A router's spindle, 80 mm across and 5.4 kg, is held upright by two of these, 118 mm apart, each with a separate front cap. This is the rear part. With the spindle's axis as datum, the slide's flat front face is 55 mm behind. Two corner brackets on that face rest on top of the part, with M5 screws 30 mm to each side and 45 mm back; these screws reach 9.6 mm in. The cap is drawn on from the front by two M5 screws, 42.5 mm to each side. A 200 N cutting force acts 105 mm below the lower clamp's middle, so that clamp sees about 380 N. The two clamps must hold the spindle parallel to the slide. An earth lead, whose terminal sits on a toothed washer that bites through anodising, also needs an M5 thread at one side. The yearly need is 80.

Parallelism comes first, so the seat and the flat back are milled in one set-up, after the blank is laser-cut from 19.05 mm 6061-T6 plate. That keeps the distance from back to axis the same in both clamps.

The seat is bored 80.1 mm, with a 1 mm lead-in on top. It reaches 29.5 mm ahead of the axis, so its mouth is only 54 mm wide: the spindle can't fall forward while the caps are off, and slides in from above. The caps then take up the 0.1 mm of play.

The block is 100 mm wide, which leaves 10 mm beside the spindle and 15 mm behind it. The cap's threads are 14 mm deep from the front faces, with about 3 mm of metal left between them and the seat.

The threads for the brackets go 11 mm down from the top. Each side has two M5 threads 8 mm deep, for the earth lead and for accessories. The clamp is anodised.

The model, in build123d:

```python
"""Spindle clamp."""

from build123d import *

TAP_RUN_OUT = 2  # drilled beyond the thread
PITCH = {4: 0.7, 5: 0.8, 6: 1, 12: 1}  # by thread size; M12 x 1 is a fine thread
RAIL_SPREAD = 30
BRACKET = 20
NUT_TAP = 8
SPINDLE_D = 80
SPINDLE_OUT = 55
CLAMP_W = 100
CLAMP_T = 19.05
CLAMP_SPLIT = 29.5
CLAMP_SCREW = 42.5
CLAMP_TAP = 14
CLAMP_CORNER = 2
CLAMP_BRACKET_TAP = 11
CLAMP_SIDE_HOLES = (20, 40)
CLAMP_BORE, CLAMP_LEAD_IN = SPINDLE_D + 0.1, 1  # the spindle slides in, and the caps take up the play
LOW = (Align.CENTER, Align.CENTER, Align.MIN)
HIGH = (Align.CENTER, Align.CENTER, Align.MAX)
X, Y, Z = Vector(1, 0, 0), Vector(0, 1, 0), Vector(0, 0, 1)
CLAMP_EDGE_HOLES = [((k * CLAMP_SCREW, -CLAMP_SPLIT, CLAMP_T / 2), Y, 5, CLAMP_TAP) for k in (-1, 1)]
CLAMP_EDGE_HOLES += [((k * CLAMP_W / 2, y, CLAMP_T / 2), X * -k, 5, NUT_TAP) for k in (-1, 1) for y in CLAMP_SIDE_HOLES]  # for the earth lead and for accessories
CLAMP_TOP_HOLES = [((k * RAIL_SPREAD, SPINDLE_OUT - BRACKET / 2, CLAMP_T), -Z, 5, CLAMP_BRACKET_TAP) for k in (-1, 1)]


def tapped(holes):
    """The room that blind tapped holes take."""
    with BuildPart() as room:
        for start, along, d, deep in holes:
            with Locations(Plane(start, z_dir=along)):
                Cylinder(d / 2, deep, align=LOW)
                Cylinder((d - PITCH[d]) / 2, deep + TAP_RUN_OUT, align=LOW)
    return room.part


def clamp_plan(seat):
    with BuildSketch() as plan:
        with Locations((0, -CLAMP_SPLIT)):
            Rectangle(CLAMP_W, CLAMP_SPLIT + SPINDLE_OUT, align=(Align.CENTER, Align.MIN))
        fillet(plan.vertices().group_by(Axis.Y)[-1], CLAMP_CORNER)
        Circle(seat / 2, mode=Mode.SUBTRACT)
    return plan.sketch


with BuildPart() as clamp:
    extrude(clamp_plan(CLAMP_BORE), CLAMP_T)
    with Locations((0, 0, CLAMP_T)):
        Cone(CLAMP_BORE / 2, CLAMP_BORE / 2 + CLAMP_LEAD_IN, CLAMP_LEAD_IN, align=HIGH, mode=Mode.SUBTRACT)
    add(tapped(CLAMP_EDGE_HOLES + CLAMP_TOP_HOLES), mode=Mode.SUBTRACT)

result = clamp.part
```
